- Threaded anchor in a drone's nylon wing; two of them hold each rotor boom, which also carries a landing leg.
- Datum, mm: the joint face under the wing, on the bolt's axis; z up into the wing.
- Below: a 20 diameter aluminium flange, clamped face to face by an M5 bolt that reaches z 10.
- Around: nylon, to which it is bonded from below. At the shallower place the wing's upper surface is about 17 above the joint face on the axis, and falls aft by 1 in 4.
- Hard landing: up to 417 N pushing up at the front anchor, and 181 N pulling down at the rear one.
- Drift landing: about 6.3 N m of tilt on each.
- The boom is removed for repair, so the thread is used again.
- −10 to 40 °C, vibration from the rotors. 240 a year.

The bolt's clamping force must stay in metal, since nylon creeps under lasting pressure. A 20 mm flange, 2 mm thick, meets the boom's flange directly. It also spreads the upward push: 417 N over 250 mm² of wing is 1.7 MPa.

The 9 mm body gives the pull a long glue line. Its 12 mm above the flange offers about 340 mm², so 181 N causes only 0.5 MPa of shear. Two grooves, 2 mm wide and 0.5 mm deep, key the glue mechanically. The flange and the body's depth resist the tilt together; that bond should be proved by test.

At 14 mm overall, the piece leaves about 1.7 mm to the wing's upper surface at its aft edge. The M5 thread runs right through and gives the bolt 10 mm of engagement. Being round throughout, it is turned from 6061-T6 bar, with the joint face cut last.

The part in CadQuery (millimetres):

```python
"""Hardpoint. M5 bush, bonded into the wing"""

import cadquery as cq

HARDPOINT_D = 9
HARDPOINT_H = 14
HARDPOINT_GROOVES = (5, 9.5)
GROOVE_W = 2
GROOVE_D = 8
SEAT = (20, 2)
d = HARDPOINT_D
length = HARDPOINT_H
hole = 5
grooves = HARDPOINT_GROOVES

bush = (
    cq.Workplane("XY")
    .circle(SEAT[0] / 2)
    .extrude(SEAT[1])
    .union(cq.Workplane("XY").circle(d / 2).extrude(length))
    .faces(">Z")
    .edges()
    .chamfer(0.3)
)
for z in grooves:
    bush = bush.cut(
        cq.Workplane("XY", origin=(0, 0, z))
        .circle((d + 1) / 2)
        .circle(GROOVE_D / 2)
        .extrude(GROOVE_W)
    )
bush = bush.faces(">Z").workplane(origin=(0, 0, length)).hole(hole)

result = bush
```
